The head collects compressed air above a pump cylinder and sheds its heat. Datum is its flat underside, on the cylinder axis.

It sits on a plate about 81 mm square. An O-ring groove in that plate runs from 60.9 to 67.5 mm diameter. A rubber valve 17.4 mm across stands 2 mm up in the middle and needs room to lift. Four M5 x 25 screws at ±32, ±32 must reach at least 10 mm into the casting below, whose thread starts 4.5 mm under the datum. The front screws have 10 mm washers. The rear ones hold brackets 11.8 mm wide and 2.4 mm thick, which start 6 mm ahead of the screws and run backwards.

R1/8 taper fittings enter front and back, 16.5 mm up, on faces 40.5 mm from the axis. The front one can see 3.75 N·m from a hose tug. Pressure is 4 bar, with about 65 W of compression. Make 50,000 yearly.

Heat and pressure both favour a finned A380 die casting. Eleven fins stand along the die's pull, 7.4 mm apart, tapering from 2.8 to about 1.6 mm. The two outermost at each end are shorter, which clears the screws and brackets.

The chamber is 58 mm across and 20.5 mm high, so a flat land remains inside the O-ring groove. Its 3 mm roof sees about 26 MPa at 4 bar even if the fins are ignored (0.75 x 0.4 MPa x 28² / 3²). Pressure inside the O-ring lifts the head with 1.4 kN, or 360 N per screw. A 7 mm flange takes that and leaves 11 mm of screw in the casting below, even under the brackets.

Bosses surround both ports, cored underneath to keep the walls even. After casting, the underside is faced, the screw holes are drilled and the ports tapped.

The model, in FreeCAD:

```python
"""Head."""

from math import cos, radians, sin, tan
import FreeCAD as App
import Part
from FreeCAD import Vector

G18 = (9.73, 0.907)
STOCK = 0.5
WALL = 3
BOLT = 32
FLANGE_T = 7
HEAD_H = 30
HEAD_HALF = 40.5
HEAD_PORT_Z = 16.5
FIN_PITCH = 7.4
FIN_T = 2.8
CHAMBER_D = 58
CHAMBER_H = 20.5
HEAD_TAP = 13

PLANES = {
    "XZ": App.Rotation(Vector(1, 0, 0), 90),
    "YZ": App.Rotation(Vector(1, 1, 1), 120),
}


def slope(angle):
    return tan(radians(angle))


def polar(r, angle):
    return r * cos(radians(angle)), r * sin(radians(angle))


def outline(corners, z=0, inset=0):
    """A convex wire through corners (u, v) or (u, v, radius), moved inwards by inset."""
    points = [Vector(c[0], c[1], z) for c in corners]
    count = len(points)
    bends = []
    for i, (u, v, *radius) in enumerate(corners):
        back = (points[i - 1] - points[i]).normalize()
        ahead = (points[(i + 1) % count] - points[i]).normalize()
        inward = (back + ahead).normalize()
        half = back.getAngle(ahead) / 2
        p = points[i] + inward * (inset / sin(half))
        if radius:
            r = radius[0] - inset
            reach = r / tan(half)
            bends.append((p + back * reach, p + inward * (r / sin(half) - r), p + ahead * reach))
        else:
            bends.append((p,))

    edges = []
    for i, bend in enumerate(bends):
        if len(bend) == 3:
            edges.append(Part.Arc(*bend).toShape())
        edges.append(Part.LineSegment(bend[-1], bends[(i + 1) % count][0]).toShape())
    return Part.Wire(edges)


def slab(corners, plane, half):
    """An outline extruded by half to each side of a plane."""
    normal = PLANES[plane].multVec(Vector(0, 0, 1))
    face = Part.Face(outline(corners))
    face.Placement = App.Placement(normal * -half, PLANES[plane])
    return face.extrude(normal * (2 * half))


def turned(corners):
    """An outline in XZ revolved about the Z axis."""
    face = Part.Face(outline(corners))
    face.Placement = App.Placement(Vector(0, 0, 0), PLANES["XZ"])
    return face.revolve(Vector(0, 0, 0), Vector(0, 0, 1), 360)


def tapered(corners, z, height, angle):
    """An outline raised from z, its sides leaning inwards by angle."""
    top = outline(corners, z + height, height * slope(angle))
    return Part.makeLoft([outline(corners, z), top], True, True)


def slot(y, z, length, width):
    """A slot along X, centred on (0, y, z)."""
    x, r = (length - width) / 2, width / 2
    a, b = Vector(-x, y - r, z), Vector(x, y - r, z)
    c, d = Vector(x, y + r, z), Vector(-x, y + r, z)
    return Part.Wire([
        Part.LineSegment(a, b).toShape(),
        Part.Arc(b, Vector(x + r, y, z), c).toShape(),
        Part.LineSegment(c, d).toShape(),
        Part.Arc(d, Vector(-x - r, y, z), a).toShape(),
    ])


DECK = [c for a in range(0, 360, 90) for c in ((*polar(42, a), 150), (*polar(53, a + 45), 7))]


def fin(half, radius):
    shoulder = HEAD_H - half * slope(5.5)
    profile = slab([(-half, 2), (half, 2), (half - 0.7, shoulder, radius), (0, HEAD_H + 0.5, 3 * half), (0.7 - half, shoulder, radius)], "XZ", FIN_T)
    section = slab([(-FIN_T / 2, FLANGE_T - 1), (FIN_T / 2, FLANGE_T - 1), (0.8, HEAD_H + 1), (-0.8, HEAD_H + 1)], "YZ", 50)
    return profile.common(section)


def head_casting():
    body = tapered(DECK, 0, FLANGE_T, 2)
    body = body.makeFillet(0.6, [e for e in body.Edges if e.BoundBox.ZMin > FLANGE_T - 0.1])

    r, roof = CHAMBER_D / 2, CHAMBER_H + WALL
    body = body.fuse(turned([(0, 1), (r + WALL, 1), (r + WALL - 1, roof, 5), (0, roof)]))
    x, y = 38 / 2, 4 * FIN_PITCH
    body = body.fuse(tapered([(-x, -y), (x, -y), (x, y), (-x, y)], 1, roof - 2, 1.5))

    for k in range(-5, 6):
        size = {5: (18.5, 7), 4: (25.5, 8)}.get(abs(k), (HEAD_HALF - 0.7 - 0.2 * k * k, 11))
        body = body.fuse(fin(*size).translated(Vector(0, k * FIN_PITCH, 0)))

    # front and rear port bosses
    top = HEAD_PORT_Z + 8.5
    ports = slab([(-8.5, 3), (8.5, 3), (8, top, 7.5), (-8, top, 7.5)], "XZ", HEAD_HALF + 1).common(
        slab([(-HEAD_HALF - 0.3, 3), (HEAD_HALF + 0.3, 3), (HEAD_HALF - 0.3, top + 1), (0.3 - HEAD_HALF, top + 1)], "YZ", 10)
    )
    body = body.fuse(ports)

    body = body.cut(turned([(0, -STOCK), (r, -STOCK), (r - 1, CHAMBER_H, 2.5), (0, CHAMBER_H)]))

    # the bosses under the ports are cored
    draft = 2 * 9.5 * slope(3)
    for y in (HEAD_HALF - 4.2, 4.2 - HEAD_HALF):
        core = Part.makeLoft([slot(y, -STOCK, 13, 3.6), slot(y, 9.5 - STOCK, 13 - draft, 3.6 - draft)], True, True)
        body = body.cut(core)
    return body


bolts = [
    Part.makeCylinder(5.5 / 2, FLANGE_T, Vector(x, y, 0))
    for x in (-BOLT, BOLT)
    for y in (-BOLT, BOLT)
]
port = Part.makeCylinder(G18[0] / 2, HEAD_TAP + 4, Vector(0, -HEAD_HALF - 1, HEAD_PORT_Z), Vector(0, 1, 0))

result = head_casting()
for tool in bolts + [port, port.mirror(Vector(0, 0, 0), Vector(0, 1, 0))]:
    result = result.cut(tool)
result = result.removeSplitter()
Part.show(result)
```
